This is the last gear of a pad drive in a window cleaning robot, two a robot and 200,000 a year. It turns at 70 rpm both ways, with 1.25 N m lasting and 1.8 N m at peak, greased, in damp air.

Take z from the top of the shaft's bush, on the shaft's axis.

- Shaft: steel hexagon, 10 mm across flats, from z 0.3 to its end at 6.9.
- Pinion: acetal, 11 teeth, module 1, 20 degrees, profile shift +0.35, 32.6 mm away, from z -5.1 to 3. The gear needs 54 teeth.
- Worm wheel: one piece with the pinion and on its axis, 27.5 mm across, from z 3 to 9. It reaches over the gear, to 18.9 mm from the shaft's axis, and must not be touched.
- Below: the bush's boss, 16 mm across, ends just under z 0. Six ribs run out from it, their tops falling from z -0.6 at radius 7 to -5.7 at radius 20.7 and level from there.
- Case: radius 28.3, ceiling at z 9.5.

The gear must not work loose on its shaft, and has to go on in one straight push to a definite height.

The pinion sits lower than the shaft's hexagon, so the gear is dished: its teeth hang round the bush's boss and its hub stands above. This keeps the drive flat and lets the bush be long.

At peak the teeth carry 1.8 N m / 0.027 m = 67 N. Over a 6.8 mm face, with a form factor of about 0.4, that is 25 MPa, which suits glass-filled nylon. A profile shift of -0.35 matches the pinion's.

The web is 2 mm thick and runs 0.3 mm above the top of the bush. Six ribs of 1.2 mm tie it to the hub.

The socket is 9.9 mm across flats, a press fit on the 10 mm hexagon. A 1.6 mm cap closes it and stops on the shaft's end, which sets the height. The mould is gated in the middle of that cap, so the plastic reaches all teeth evenly and the gear stays round.

CAD program (CadQuery, mm):

```python
"""Output gear. Dished over the bush's boss; pressed down the shaft's hexagon until its cap stops on the shaft's end.
The top of the bush, z 0 in the brief, is at z 28.5 here."""

import math
import cadquery as cq

DRAFT = 1  # degrees
GEAR_PRESS = 0.1
BOTTOM_Z = 18.5
RIB = 1.2
SPUR_MODULE = 1
GEAR_TEETH = 54
SHIFT = 0.35
BACKLASH = 0.1
GEAR_Z, GEAR_FACE, GEAR_WEB, GEAR_RIM_R, GEAR_HUB_R, GEAR_RIB_R, GEAR_CAP = 24, 6.8, 2, 22.7, 8, 17, 1.6
AXLE_BUSH = (8, 12, 12, 16, 2)
THRUST_Z = BOTTOM_Z - AXLE_BUSH[4]
BUSH_TOP = THRUST_Z + AXLE_BUSH[2]
END_PLAY = 0.3
SHAFT_COLLAR = 10
COLLAR_LONG = 6.6
GEAR_HUB_Z = BUSH_TOP + END_PLAY
SHAFT_TOP = GEAR_HUB_Z + COLLAR_LONG


def lean(high, draft=DRAFT):
    return abs(high) * math.tan(math.radians(draft))


def turned(outline):
    """An outline of (radius, z), revolved."""
    return cq.Workplane("XZ").polyline(outline).close().revolve(360, (0, 0, 0), (0, 1, 0))


def peg(d, z0, z1, draft=DRAFT):
    """A round post, d across at z0, that widens toward z1; with a negative draft, the pin that cores a hole."""
    return turned([(0, z0), (d / 2, z0), (d / 2 + lean(z1 - z0, draft), z1), (0, z1)])


def gear_outline(plane, module, teeth, shift=0.0):
    """Involute teeth of 20 degrees, the first one on +x."""
    slope = math.tan(math.radians(20))
    pitch = module * teeth / 2
    base = pitch * math.cos(math.radians(20))
    tip, root = pitch + module * (1 + shift), pitch - module * (1.25 - shift)
    middle = (root + tip) / 2

    def involute(r):
        angle = math.acos(min(base / r, 1))
        return math.tan(angle) - angle

    def flank(r, tooth, side):
        half = (math.pi / 2 + 2 * shift * slope - BACKLASH / module) / teeth + involute(pitch) - involute(r)
        angle = 2 * math.pi * tooth / teeth + side * half
        return r * math.cos(angle), r * math.sin(angle)

    outline = plane.moveTo(*flank(root, 0, -1))
    for k in range(teeth):
        if k:
            outline = outline.lineTo(*flank(root, k, -1))
        outline = (
            outline.threePointArc(flank(middle, k, -1), flank(tip, k, -1))
            .lineTo(*flank(tip, k, 1))
            .threePointArc(flank(middle, k, 1), flank(root, k, 1))
        )
    return outline.close()


def hexagon_seat(across, mouth, floor):
    """A hexagonal socket, open at its lower end, with a cone that leads into it."""
    corners = 2 * across / math.sqrt(3)
    wide = corners / 2 + 0.1
    socket = cq.Workplane("XY", origin=(0, 0, mouth)).polygon(6, corners).extrude(floor - mouth)
    return socket.union(turned([(0, mouth), (wide, mouth), (0, mouth + wide)]))


top, cap = GEAR_Z + GEAR_FACE, SHAFT_TOP + GEAR_CAP

rib_high = SHAFT_TOP - (top - 1)
grow = lean(rib_high)
rib_slab = (
    cq.Workplane("XY", origin=(GEAR_RIB_R / 2 + 2, 0, top - 1))
    .rect(GEAR_RIB_R + 2 * grow, RIB + 2 * grow)
    .workplane(offset=rib_high)
    .rect(GEAR_RIB_R, RIB)
    .loft(ruled=True)
)
rib = turned(
    [(GEAR_HUB_R - 1, top - 1), (GEAR_RIB_R, top - 1), (GEAR_RIB_R - 0.1, top + 0.5), (GEAR_HUB_R - 1, SHAFT_TOP)]
).intersect(rib_slab)

gear = (
    gear_outline(cq.Workplane("XY", origin=(0, 0, GEAR_Z)), SPUR_MODULE, GEAR_TEETH, -SHIFT)
    .extrude(GEAR_FACE)
    .cut(peg(2 * GEAR_RIM_R, top - GEAR_WEB, GEAR_Z, 2))
    .union(peg(2 * GEAR_HUB_R - 0.2, cap, top - 1))
)
for k in range(6):
    gear = gear.union(rib.rotate((0, 0, 0), (0, 0, 1), 60 * k))
gear = gear.cut(hexagon_seat(SHAFT_COLLAR - GEAR_PRESS, GEAR_HUB_Z, SHAFT_TOP))

result = gear
```
